A motor presses a wearer's bare thumb with up to 8 N through a printed plastic saddle, and something soft must lie between the two. The saddle is a trough of 11.5 mm radius and 15 mm length; seen along the thumb, with angles counted from the horizontal, it reaches at least from -115° to 70°, and a strap closes the open side over its edges. The thumb is about 20 mm thick, and the yearly need is ten.

A 20 mm thumb in a trough of 11.5 mm radius leaves 1.5 mm all round, which sets the foam's thickness.

The liner covers the trough's full 15 mm length and 160° of its arc, from -105° to 55°. At least 8° stays bare at each edge, so the strap doesn't catch the foam and peel it off. Over the covered chord of about 20 mm, 8 N comes to 8 / (20 × 15) = 0.027 MPa, or 27 kPa. That isn't mild: the skin's finest vessels close at about 4.3 kPa, a sixth of it. The thumb bears it in short strokes with a release after each, but the motor mustn't hold the full 8 N, which could harm the skin.

Foam bends into the trough by hand, so no shaped part is needed. A flat rectangle of about 30.6 × 15 mm is cut from sheet, curved and glued in. A worn liner can be peeled out and replaced.

The part in CadQuery (millimetres):

```python
"""Thumb liner."""

from math import cos, radians, sin
import cadquery as cq

THUMB_R = 11.5
LINER_T = 1.5
CUFF_FROM = 17
CUFF_TO = 32

lead = 0.3
start, end = -105, 55
middle = (start + end) / 2
inner_r = THUMB_R - LINER_T


def rim_point(radius, angle, along=0):
    """Point on the rim at an angle, moved along the tangent there."""
    a = radians(angle)
    return (radius * cos(a) - along * sin(a), radius * sin(a) + along * cos(a))


liner = (
    cq.Workplane("YZ")
    .moveTo(*rim_point(THUMB_R, start, -lead))
    .lineTo(*rim_point(THUMB_R, start))
    .threePointArc(rim_point(THUMB_R, middle), rim_point(THUMB_R, end))
    .lineTo(*rim_point(THUMB_R, end, lead))
    .lineTo(*rim_point(inner_r, end, lead))
    .lineTo(*rim_point(inner_r, end))
    .threePointArc(rim_point(inner_r, middle), rim_point(inner_r, start))
    .lineTo(*rim_point(inner_r, start, -lead))
    .close()
    .extrude((CUFF_TO - CUFF_FROM) / 2, both=True)
)

result = liner
```
